An energy chain feeds power and air to a robot on a lifting column, and its moving end needs an arm that rises with the column's top plate. Coordinates are from the column's axis and the top plate's underside. The top plate is 20 mm thick; its side face lies at x = 120 mm and has M6 threads at y = 10 and 45, z = 10. The chain's end link presents a flat back at x = 134, with M5 inserts at y = 196 and 218, z = −14. Chain, cables and hose hang on it with roughly 40 N, and it travels 900 mm up and down all day. Make 200 a year.

The two faces are parallel but 14 mm apart, and the chain hangs about 160 mm beyond the nearer M6 screw. A single strip with two shallow bends joins them: it lies on the plate's side, steps out 14 mm between y = 80 and 130, and runs on flat behind the chain's end link.

I make the strip 5 mm thick and 46 mm high in S235. The weight acts across the full height: 40 N × 162 mm = 6.5 N·m gives under 4 N/mm². The thickness is there for sideways stiffness, since the chain nudges the bracket as it rolls. The strip spans z = −26 to 20, so it covers both screw rows, which lie 24 mm apart in height.

Laser cutting makes the outline and the four clearance holes in one go, and both bends are open to the brake. It is powder coated.

The model, in CadQuery:

```python
"""Chain bracket."""

import math
import cadquery as cq

CLEAR = {3: 3.4, 4: 4.5, 5: 5.5, 6: 6.6, 8: 9, 10: 11, 12: 13.5}
COLUMN_Y = 605
INNER_TOP = 946
OCTAGON = 240
TOP_T = 20
CHAIN_Y = 812
CHAIN_X = 14
CHAIN_R = 100
CHAIN_H = 36
CHAIN_MOVING = 944
BRACKET_T = 5

BRACKET_SCREWS = (10, 45)
CHAIN_BACK, CHAIN_SCREWS = CHAIN_H / 2 + 2, (-11, 11)  # the end link's back stands 2 proud of the other links' backs
CHAIN_OUT = CHAIN_R + CHAIN_BACK

x, y, z = CHAIN_X + CHAIN_OUT, CHAIN_Y - COLUMN_Y, CHAIN_MOVING - 12 - INNER_TOP

# The section of a bent sheet: one face runs through the near points, and the metal lies on its +x side.
near = [(x, y + 24), (x, 130), (OCTAGON / 2, 80), (OCTAGON / 2, -5)]
shift = BRACKET_T * math.tan(math.atan2(x - OCTAGON / 2, 130 - 80) / 2)
far = [(px + BRACKET_T, py - s) for (px, py), s in zip(near, (0, shift, shift, 0))]


def bend(point):
    """The upright edge at a corner of the section."""
    return cq.selectors.NearestToPointSelector((*point, (TOP_T - 26) / 2))


bracket = (
    cq.Workplane("XY", origin=(0, 0, -26))
    .polyline(near + far[::-1])
    .close()
    .extrude(TOP_T + 26)
    .edges(bend(near[1]) + bend(far[2]))
    .fillet(BRACKET_T)
    .edges(bend(far[1]) + bend(near[2]))
    .fillet(2 * BRACKET_T)
)
bracket = bracket.cut(
    cq.Workplane("YZ")
    .pushPoints([(a, TOP_T / 2) for a in BRACKET_SCREWS])
    .circle(CLEAR[6] / 2)
    .extrude(200)
)
bracket = bracket.cut(
    cq.Workplane("YZ")
    .pushPoints([(y + a, z) for a in CHAIN_SCREWS])
    .circle(CLEAR[5] / 2)
    .extrude(200)
)

result = bracket
```
